- Projects a small lit picture from a toy's eye onto a wall.
- Datum: the flat seat on which the lens rests, 13.8 mm clear inside. The picture lies 30.4 mm behind it.
- It should be sharp on a wall 2 m away. The holder can shift lens and seat by 1 mm either way.
- A plate with a 6 mm hole, which limits the beam, stands 1.1 mm behind the seat and must not be touched.
- A tube with a 16.65 mm bore slides over the lens. Its shoulder, also 13.8 mm clear, closes 1.2 mm ahead of the seat.
- No adjustment on the line, and no way to fit it wrong.
- The toy has to stay cheap; 100,000 a year.

The lens's principal plane on the picture's side lies 0.16 mm ahead of the seat, so the picture is 30.6 mm from it, and a wall at 2 m calls for a focal length of 30.1 mm. Two equal faces of 29.5 mm radius, 2.7 mm apart at the middle, give 30.6 in acrylic of index 1.49. The holder makes up the difference: the wall comes sharp with the lens 0.5 mm forward, half of its shift that way.

A glass doublet would draw finer, but the price rules it out. Behind a 6 mm hole the lens works at about f/5, where a single one should do for large digits. Acrylic can be injection moulded in polished inserts, with the gate on the rim, so nothing is ground.

Both faces are alike, so it cannot go in backwards. Each bulges 0.77 mm from the rim, which leaves 0.33 to the plate behind.

The flat rim is 1.2 thick and fills the gap between seat and shoulder. At 16.2 mm across it drops into the bore with some 0.2 mm of play all round. The curved part is 13.4 across and stays inside both openings, so only the rim is ever clamped.

The model, in CadQuery:

```python
"""Lens."""

import math
import cadquery as cq

EYE_OPENING = 13.8
LENS_D = 16.4
LENS_EDGE = 1.2
LENS_R = 29.5

clear = EYE_OPENING / 2 - 0.2
sag = LENS_R - math.sqrt(LENS_R ** 2 - clear ** 2)
mid_sag = LENS_R - math.sqrt(LENS_R ** 2 - (clear / 2) ** 2)

lens = (
    cq.Workplane("XZ")
    .moveTo(0, LENS_EDGE + sag)
    .threePointArc((clear / 2, LENS_EDGE + sag - mid_sag), (clear, LENS_EDGE))
    .lineTo(LENS_D / 2 - 0.1, LENS_EDGE)
    .lineTo(LENS_D / 2 - 0.1, 0)
    .lineTo(clear, 0)
    .threePointArc((clear / 2, mid_sag - sag), (0, -sag))
    .close()
    .revolve(360, (0, 0, 0), (0, 1, 0))
)

result = lens
```
